A rack drawer is held shut by a sprung bolt in each front corner of its lid. This part sits inside the frame's side wall, and the bolt catches on it. Measure y rearward from the wall's front face and z up from the frame's bottom edge.

- Drawer home: the bolt fills y 6 to 16, z 30.7 to 36.7, and may overrun to y 19. Its tip passes 0.9 mm beyond the wall's inner face, through a window.
- Hold on the bolt: at least 2.5 mm.
- On closing, the bolt comes from the front and rides over the part on its bevel; it can retract 5 mm.
- The lid passes 2.9 mm from the wall, above z 27.6. A slide lies below z 22.5; the wall ends at z 41.8.
- The wall has a countersunk M3 hole at y 46, z 29.5, and pegs 3 mm across and 0.8 high, 7.5 mm before and behind it.
- Load: 100 N forward, perhaps all on one side.
- 6,000 a year, for left and right walls.

The part must fit in 2.9 mm beside a moving lid, so it is a flat 2 mm steel plate. That leaves 0.9 mm to the lid and gives the bolt 2.9 mm of hold.

At the front a nose 5 mm wide stands up to z 38.8. Its rear face, at y 5, leaves the bolt 1 mm of play. Behind it the plate drops to z 29.1, below the bolt, and rises again only beyond y 20, clear of the overrun. With 100 N on one nose, 4.6 mm above its root, bending is 460 / (2 x 5² / 6) = 55 MPa. The neck under the bolt, from z 23.3 to 29.1, bears more: the pull passes 7.5 mm above its middle, which gives 750 / (2 x 5.8² / 6) + 100 / (2 x 5.8) = 76 MPa, still well below yield.

The plate runs back to y 60 to reach the wall's fixings. Two 3.2 mm holes fit over the pegs and stop it turning; one tapped M3 hole takes the screw, so nothing stands proud on the lid's side. Being flat, the same piece serves both walls. At 6,000 a year a small compound die pays. The thread is tapped afterwards, and zinc plating protects the rubbed edge.

The model, in CadQuery:

```python
"""Strike, drawn flat: x is the brief's y, y is its z, and z is the plate's thickness."""

import cadquery as cq

SHEET = 1
HEIGHT = 42.8
SIDE_TOP = HEIGHT - SHEET
STRIKE_Y, STRIKE_Z, STRIKE_T, PEG_PITCH = 46, 29.5, 2, 15
LATCH_PLAY = 1
MIDDLE_TRAVEL, TRAY_TRAVEL = 162, 171
STROKE = MIDDLE_TRAVEL + TRAY_TRAVEL
AXIS_Y = -12
AXIS_Z = 35
ARM_PLAY = 0.8
LID_SET = ARM_PLAY / 2  # the shut lid's middle lies this far below its hinge axis
SHUT_Z = AXIS_Z - LID_SET
BOLT_Y = 310
BOLT_Z = 0.9
BOLT_W = 10
HOOK_Y = AXIS_Y + STROKE - BOLT_Y - BOLT_W / 2 - LATCH_PLAY  # what the bolts catch on

low, top, end = STRIKE_Z - 6.2, SIDE_TOP - 3, STRIKE_Y + 14
notch = SHUT_Z - BOLT_Z - 4.6
strike = (
    cq.Workplane("XY")
    .polyline([(0, low), (end, low), (end, STRIKE_Z + 6.2), (26, STRIKE_Z + 6.2), (20, notch), (HOOK_Y, notch), (HOOK_Y, top), (0, top)])
    .close()
    .extrude(STRIKE_T)
    .edges("|Z")
    .fillet(1.5)
    .faces(">Z")
    .workplane(origin=(STRIKE_Y, STRIKE_Z, 0))
    .hole(2 * 1.5)
    .rarray(PEG_PITCH, 1, 2, 1)
    .hole(2 * 1.6)
)

result = strike
```
